- Oil-tight housing for a robot's three wrist gear trains; it also carries the forearm.
- Datum: elbow axis; x forward, y left, z up.
- Shaft lines along x, at (y, z): main (0, 250), countershaft (−15, 152.1), idler (67, 145.1), motors (−26, 87.1), (36, 88.5), (98, 88.5).
- Largest gears: main 176 mm, countershaft 117, idler 96.
- Bearings: 78 mm outside at x = 100–110 (main); 32 mm at 105–114 (countershaft). The idler's stud has a 12 mm foot.
- Motors: face x = 100, pilot 50, four M5 on 70.
- A nose closes the front at x = 178.
- Rear of the main line: oil seal 72 mm outside at x = 91–98, pipe bush 76 at 87–90, and a guard on four M5 on 130.
- User's fittings: two M6 holes in the right flank, face y = −117.5, at x = 109 and z = 139, 158.
- Supports: two cheeks, top z = 103, M10 screws from below at x = 112, 139, 166 and y = −86, 148. Between them: y = −71 to 135, floor z = 48.
- Peak pitching moment 1,030 N m. 2,000 a year.

Six parallel shaft lines in one oil bath call for a one-piece housing, and the forearm's load calls for a stiff one. I cast it in A356 in sand, standing on its front joint. One core forms the oil room as overlapping rounds, at least 3 mm clear round the gears. A side core hollows the thick flank. It also forms the pad for the user's fittings, which stands proud and would lock the pattern in the sand.

The lower part hangs between the cheeks, 4 mm above their floor, while a foot on each side stands on them. At 1,030 N m the rearmost screws see about 5.6 kN each, if the case tips about its front edge. Their threads are 21.5 mm deep because aluminium is soft. Two 8 mm pin holes fix the position.

The wall behind the motors is 14 mm thick. Their M5 holes are blind and end 2.7 mm short of the oil, so no screw can leak.

The bearing seats and the idler's hole are bored from the front, in the same clamping as the joint face is milled, which keeps these three bores parallel. The motors' seats are bored from the rear, so the motor face must be milled parallel to the joint.

CAD program (CadQuery, mm):

```python
"""Gear case."""

import math

import cadquery as cq

J4_UP = 250
CENTRE = (0, 0)
J4_AT = (0, J4_UP)
STOCK = 3  # on cast faces that are machined
DRAFT = 1.2  # degrees, on patterns and in core boxes
LEAD = 0.5  # lead-in chamfer
WARM_FIT = 0.03  # of a bearing with C3 play in aluminium that the motors warm
FLOAT = 0.02
WAVE_ROOM = 2  # for the wave washer behind a floating bearing
DRILL_POINT = 140
PITCH = {3: 0.5, 4: 0.7, 5: 0.8, 6: 1, 8: 1.25, 10: 1.5, 12: 1.75, 16: 2}  # ISO 261 coarse
TAP_DRILL = {3: 2.5, 4: 3.3, 5: 4.2, 6: 5, 8: 6.8, 10: 8.5, 12: 10.2, 16: 14}
CLEAR = {3: 3.4, 4: 4.5, 5: 5.5, 6: 6.6, 8: 9, 10: 11, 12: 13.5, 16: 18}  # ISO 273


def polar(r, angle, about=CENTRE):
    return about[0] + r * math.cos(math.radians(angle)), about[1] + r * math.sin(math.radians(angle))


def circle(d, count, first=0, about=CENTRE):
    return [polar(d / 2, first + 360 * k / count, about) for k in range(count)]


def below(point, distance, y):
    """The place at y that lies so far from a higher one."""
    return y, point[1] - math.sqrt(distance**2 - (y - point[0]) ** 2)


def centres(a, b):
    return a[0] * (a[1] + b[1]) / 2


# gears: module, teeth
J4_PINION, J4_WHEEL = (1, 16), (1, 116)
J4_COUNTER, J4_OUTPUT = (1.5, 17), (1.5, 115)
J5_PINION = (1.5, 24)
IDLER = (1.5, 62)
J5_WHEEL = (1.5, 104)
SMALL_PILOT, SMALL_PILOT_H, SMALL_CIRCLE = 50, 3, 70  # J4 to J6
CASE_FOOT = 103
CASE_REAR = 87
WRIST_MOTOR_FACE = 100
CASE_FLOOR = 114
CASE_FRONT = 178
OCTAGON = [(-52, 350), (-112, 283), (-112, 211), (-48, 150), (48, 150), (112, 211), (112, 283), (52, 350)]
TUB = [(-90, 232), (-90, CASE_FOOT), (-68, CASE_FOOT), (-68, 52), (132, 52), (132, 188), (106, 232)]
COUNTER_AT = below(J4_AT, centres(J4_COUNTER, J4_OUTPUT), -15)
IDLER_AT = below(J4_AT, centres(IDLER, J5_WHEEL), 67)
J4_MOTOR_AT = below(COUNTER_AT, centres(J4_PINION, J4_WHEEL), -26)
J5_MOTOR_AT, J6_MOTOR_AT = (below(IDLER_AT, centres(J5_PINION, IDLER), y) for y in (36, 98))
WRIST_MOTORS = [J4_MOTOR_AT, J5_MOTOR_AT, J6_MOTOR_AT]
CASE_SCREWS = [(x, y) for x in (112, 139, 166) for y in (-86, 148)]
CASE_DOWELS = [(96, y) for _, y in CASE_SCREWS[:2]]
NOSE_TIE_SCREWS = [(s * y, z) for y, z in ((46, 339), (99, 278), (99, 218)) for s in (-1, 1)]  # from behind
NOSE_SCREWS = [(120, 182), (122, 112), (123, 62), (67, 61), (5, 62), (-58, 62), (-88, 136)]
NOSE_DOWELS = [(-102, J4_UP), (4, 78)]
GUARD_SCREWS = circle(130, 4, 45, J4_AT)
J6_TUBE_BEARING, BORE_RING_GROOVE = (100, 110), (79.6, 2.1)  # where the 6812 lies, and the groove of the ring SB 78 before it
RIB_HOLES = [(109, 158), (109, 139)]


def at_x(x):
    return cq.Plane.named("YZ", (x, 0, 0))  # sketched in y, z


def at_y(y):
    return cq.Plane.named("XZ", (0, y, 0))  # sketched in x, z


def at_z(z):
    return cq.Plane.named("XY", (0, 0, z))  # sketched in x, y


def polygon(corners, r=0):
    """A sketch with its corners rounded by r, or by their own third number."""
    outline = cq.Wire.makePolygon([cq.Vector(c[0], c[1], 0) for c in corners], close=True)
    sketch = cq.Sketch().face(outline)
    for c in corners:
        if radius := c[2] if len(c) > 2 else r:
            corner = cq.selectors.NearestToPointSelector((c[0], c[1], 0))
            sketch = sketch.vertices(corner).fillet(radius).reset()
    return sketch


def box(u0, u1, v0, v1):
    return [(u0, v0), (u1, v0), (u1, v1), (u0, v1)]


def cast_prism(at, parting, end, corners, r=0):
    """A cast prism: it has the sketch's size on the parting, and tapers toward its end."""
    plane = at(parting)
    length = (at(end).origin - plane.origin).dot(plane.zDir)
    return cq.Workplane(plane).placeSketch(polygon(corners, r)).extrude(length, taper=DRAFT)


def cast_disc(parting, end, d, point):
    """A round cast prism along x."""
    length = abs(end - parting)
    tip = d / 2 - length * math.tan(math.radians(DRAFT))
    return cq.Solid.makeCone(d / 2, tip, length, cq.Vector(parting, *point), cq.Vector(end - parting, 0, 0))


def spin(profile):
    """Revolves (radius, height) corners about z."""
    return cq.Workplane("XZ").placeSketch(polygon(profile)).revolve(360, (0, 0, 0), (0, 1, 0)).val()


# the sides to machine from: a plane, and the way out of the metal along its normal
def front(x):
    return at_x(x), 1


def rear(x):
    return at_x(x), -1


def right(y):
    return at_y(y), 1


def under(z):
    return at_z(z), -1


def place(tool, side, points):
    """Copies of a tool on a side, with z pointing out of the metal."""
    plane, way = side
    spots = [cq.Location(cq.Plane(plane.toWorldCoords(p), plane.xDir, plane.zDir * way)) for p in points]
    return cq.Compound.makeCompound([tool.moved(spot) for spot in spots])


def flat(side, corners, r=0, above=STOCK + 1):
    """A milled face."""
    plane, way = side
    return cq.Workplane(plane).placeSketch(polygon(corners, r)).extrude(above * way)


def seat(side, points, d, depth, above=0, fit=False):
    """A round recess."""
    r = d / 2
    mouth = [(r, -LEAD), (r + LEAD, 0)] if fit else [(r, above)]
    return place(spin([(0, -depth), (r, -depth), *mouth, (0, above)]), side, points)


def drilled(side, points, d, depth, mouth=None):
    r = d / 2
    point = r / math.tan(math.radians(DRILL_POINT / 2))
    return place(spin([(0, -depth - point), (r, -depth), *(mouth or [(r, 0)]), (0, 0)]), side, points)


def tapped(side, points, size, length, depth=None):
    d = TAP_DRILL[size]
    mouth = [(d / 2, -length), (size / 2, -length), (size / 2, 0)]
    return drilled(side, points, d, depth or length + 3 * PITCH[size], mouth)


def reamed(side, points, d, depth):
    return drilled(side, points, d, depth, [(d / 2, -LEAD), (d / 2 + LEAD, 0)])


GEAR_ROOM = [(*J4_AT, 184), (*COUNTER_AT, 130), (*IDLER_AT, 106), (*J4_MOTOR_AT, 36), (*J5_MOTOR_AT, 48), (*J6_MOTOR_AT, 48)]


def gear_room(parting, end):
    """The oil room round the wrist's gear trains."""
    first, *others = [cast_disc(parting, end, d, (y, z)) for y, z, d in GEAR_ROOM]
    room = cq.Workplane(obj=first)
    for other in others:
        room = room.union(other)
    return room


def gear_case_body():
    """It is parted on its joint face."""
    back, face, sole = CASE_REAR - STOCK, CASE_FRONT + STOCK, CASE_FOOT - STOCK - 1
    return (
        cast_prism(at_x, face, back, OCTAGON, 6)
        .union(cast_prism(at_x, face, WRIST_MOTOR_FACE - STOCK, TUB, 4))
        .union(cast_prism(at_x, face, CASE_REAR, box(-89, 131, 121, 162), 4))
        .union(cast_prism(at_x, face, 98, [(-80, sole), (-106, sole), (-112, 124, 4), (-112, 225), (-80, 225)]))  # the flank, down to the foot
        .union(cast_prism(at_x, face, CASE_REAR, [(-62, sole), (-104, sole), (-104, 113), (-91, 128), (-62, 128)]))
        .union(cast_prism(at_x, face, CASE_REAR, box(124, 163, sole, 134), 4))
        .union(cast_prism(at_y, -105, -117.5, box(101, 117, 130, 167), 4))
    )


def gear_case_core():
    face = CASE_FRONT + STOCK
    axis = cq.Location(cq.Plane((0, *J4_AT), (0, 1, 0), (1, 0, 0)))
    ring = spin([(55, CASE_FLOOR + 1), (56, 104, 3), (86, 104, 3), (88, CASE_FLOOR + 1)])
    boss = spin([(0, 110), (50, 110), (49, CASE_FLOOR + STOCK), (0, CASE_FLOOR + STOCK)])
    # the pocket in the flank, with its pad
    pocket = cast_prism(at_y, -120, -91, box(124.5, 158.5, 132, 206), 8).cut(
        cast_prism(at_y, -90, -95, box(130, 154, 124, 152), 3)
    )
    return (
        gear_room(face, CASE_FLOOR)
        .union(ring.moved(axis))
        .cut(cast_disc(100, CASE_FLOOR, 50, COUNTER_AT))
        .cut(boss.moved(axis))
        .union(cast_disc(120, CASE_REAR - 25, 52, J4_AT))
        .union(pocket)
    )


BORE_RING_SEAT = seat(rear(J6_TUBE_BEARING[1] + BORE_RING_GROOVE[1]), [J4_AT], BORE_RING_GROOVE[0], 0, BORE_RING_GROOVE[1])
GEAR_CASE_CUTS = [
    flat(front(CASE_FRONT), box(-120, 168, 45, 358)),
    seat(front(CASE_FLOOR + 0.5), [J4_AT], 104, 0, STOCK),
    seat(front(CASE_FLOOR + 0.5), [J4_AT], 78 - WARM_FIT, CASE_FLOOR + 0.5 - J6_TUBE_BEARING[0], fit=True),
    seat(front(J6_TUBE_BEARING[0]), [J4_AT], 69, 3),
    BORE_RING_SEAT,
    seat(front(CASE_FLOOR), [COUNTER_AT], 32 + FLOAT, 9 + WAVE_ROOM, fit=True),
    reamed(front(CASE_FLOOR), [IDLER_AT], 12, 20),
    tapped(front(CASE_FRONT), NOSE_SCREWS, 5, 12),
    drilled(front(CASE_FRONT), NOSE_TIE_SCREWS, CLEAR[5], 50),
    reamed(front(CASE_FRONT), NOSE_DOWELS, 6, 10),
    flat(rear(CASE_REAR), box(-120, 120, 145, 358)),
    seat(rear(CASE_REAR), [J4_AT], 76, 3, fit=True),
    seat(rear(90), [J4_AT], 72, 8, fit=True),
    seat(rear(CASE_REAR), NOSE_TIE_SCREWS, 10, 25),
    drilled(rear(CASE_REAR + 25), NOSE_TIE_SCREWS, CLEAR[5], 20),
    tapped(rear(CASE_REAR), GUARD_SCREWS, 5, 10),
    flat(rear(WRIST_MOTOR_FACE), box(-62, 134, 40, 121), 5, 14),
    seat(rear(WRIST_MOTOR_FACE), WRIST_MOTORS, SMALL_PILOT, SMALL_PILOT_H + 1, fit=True),
    seat(rear(104), WRIST_MOTORS[1:], 42, 11),
    seat(rear(104), WRIST_MOTORS[:1], 28, 11),
    tapped(rear(WRIST_MOTOR_FACE), [p for at in WRIST_MOTORS for p in circle(SMALL_CIRCLE, 4, 45, at)], 5, 9.5, 10.5),  # blind: the oil room's cast floor lies behind them
    flat(under(CASE_FOOT), box(70, 200, -125, -68)),
    flat(under(CASE_FOOT), box(70, 200, 132, 175)),
    tapped(under(CASE_FOOT), CASE_SCREWS, 10, 21.5, 24),
    reamed(under(CASE_FOOT), CASE_DOWELS, 8, 10),
    tapped(right(-117.5), RIB_HOLES, 6, 10),
]

piece = gear_case_body().cut(gear_case_core())
for room in GEAR_CASE_CUTS:
    piece = piece.cut(room)

result = piece
```
